The front covers of a lobby robot's column hang on three identical supports, so 6,000 are needed a year. Two uprights, centred at x ±60, have front faces 20 ahead of the robot's axis, slots for M4 nuts, and at each support a 2.5 mm slotted spring pin (ISO 8752, 2.8 to 2.9 across before it is pressed in) that stands out 4.5, 7.6 to the right of the upright's centre. The covers' screw bosses end 72 ahead of the axis, at x ±24, 31 below the pins; their screws are 2.9 mm and come from behind. The covers' inside has a radius of 97 or more. A guest may lean on one with 50 N. One support also carries an upright camera, 70 g, with two M3 threads in its foot, 24 apart and 59 ahead of the axis. Camera leads run up behind the covers.

The bosses sit 52 mm ahead of the masts and 31 mm lower, so a Z-shaped bracket joins them with two bends. I use 2.5 mm aluminium, laser-cut and folded; one shape serves all three heights, with the camera's holes in each.

The rear flange rises on the masts and is 144 mm wide. Beside each M4 hole, a 3.1 mm hole slips over the pin and fixes the height within 0.3 mm, which the slot nuts alone would not. A 2.7 mm hole would jam: the pin's free end opens toward 2.9 mm, 0.2 more than the hole. The left hole is a slot, 4 mm long, because two round ones would take only 0.2 mm of error between the pins. The front flange hangs down behind the bosses and is 76 mm wide. A 50 N push, 31 mm below the mast screws, bends the rear flange at about 12 MPa.

The plate between them is trimmed to radius 92, at least 5 mm inside the covers. A slot of 80 × 16 passes the leads. The camera stands on the plate, held by two screws from below.

The model, in CadQuery:

```python
"""Cover rib. Its plate lies on z = 0: one flange rises on the masts, the other hangs behind the front covers' bosses."""

import cadquery as cq


def pair(x, *rest):
    return [(x, *rest), (-x, *rest)]


TAPPING_CLEAR = 3.2
CLEAR = {3: 3.4, 4: 4.5, 6: 6.6}
MAST_X = 60
MAST_D = 40
ALU_T = 2.5
RIB_R = 92
RIB_FACE = 72
RIB_BOSS_X = 24
RIB_DROP = 15
RIB_RISE = 16
RIB_CAMERA = pair(12, 59)
BRIDGE_W = 144
DOWEL_X = 7.6
DOWEL_CLEAR = 3.1  # a spring pin's free end opens toward 2.9
DOWEL_SLOT = 4


def front(y):
    """A workplane at y that looks forward; it has x to the left and y up."""
    return cq.Workplane(cq.Plane((0, y, 0), (-1, 0, 0), (0, 1, 0)))


back = MAST_D / 2
inner, outer = ALU_T, 2 * ALU_T  # bend radii

outline = (
    cq.Workplane("XY")
    .circle(RIB_R)
    .extrude(40, both=True)
    .intersect(cq.Workplane("XY", origin=(0, 46, 0)).box(200, 36, 80))
    .union(cq.Workplane("XY", origin=(0, back + 4, 0)).box(BRIDGE_W, 12, 80))
    .union(cq.Workplane("XY", origin=(0, RIB_FACE - 4, 0)).box(76, 12, 80))
)

rib = (
    cq.Workplane("YZ")
    .moveTo(back, RIB_RISE + 10)
    .lineTo(back, outer)
    .tangentArcPoint((outer, -outer))
    .lineTo(RIB_FACE - ALU_T - inner, 0)
    .tangentArcPoint((inner, -inner))
    .lineTo(RIB_FACE - ALU_T, -RIB_DROP - 9)
    .lineTo(RIB_FACE, -RIB_DROP - 9)
    .lineTo(RIB_FACE, ALU_T - outer)
    .tangentArcPoint((-outer, outer))
    .lineTo(back + ALU_T + inner, ALU_T)
    .tangentArcPoint((-inner, inner))
    .lineTo(back + ALU_T, RIB_RISE + 10)
    .close()
    .extrude(RIB_R, both=True)
    .intersect(outline)
)

rib = (
    rib.copyWorkplane(cq.Workplane("XY", origin=(0, 0, ALU_T)))
    .pushPoints([(0, 41)])
    .slot2D(80, 16)
    .cutBlind(-ALU_T)
    .pushPoints(RIB_CAMERA)
    .hole(CLEAR[3], ALU_T)
)

rib = (
    rib.copyWorkplane(front(back + ALU_T))
    .pushPoints(pair(MAST_X, RIB_RISE))
    .hole(CLEAR[4], ALU_T)
    .pushPoints([(-MAST_X - DOWEL_X, RIB_RISE)])
    .hole(DOWEL_CLEAR, ALU_T)
    .pushPoints([(MAST_X - DOWEL_X, RIB_RISE)])
    .slot2D(DOWEL_SLOT, DOWEL_CLEAR)  # a slot, for errors in the pins' spacing
    .cutBlind(-ALU_T)
)

rib = (
    rib.copyWorkplane(front(RIB_FACE))
    .pushPoints(pair(RIB_BOSS_X, -RIB_DROP))
    .hole(TAPPING_CLEAR, ALU_T)
)

result = rib
```
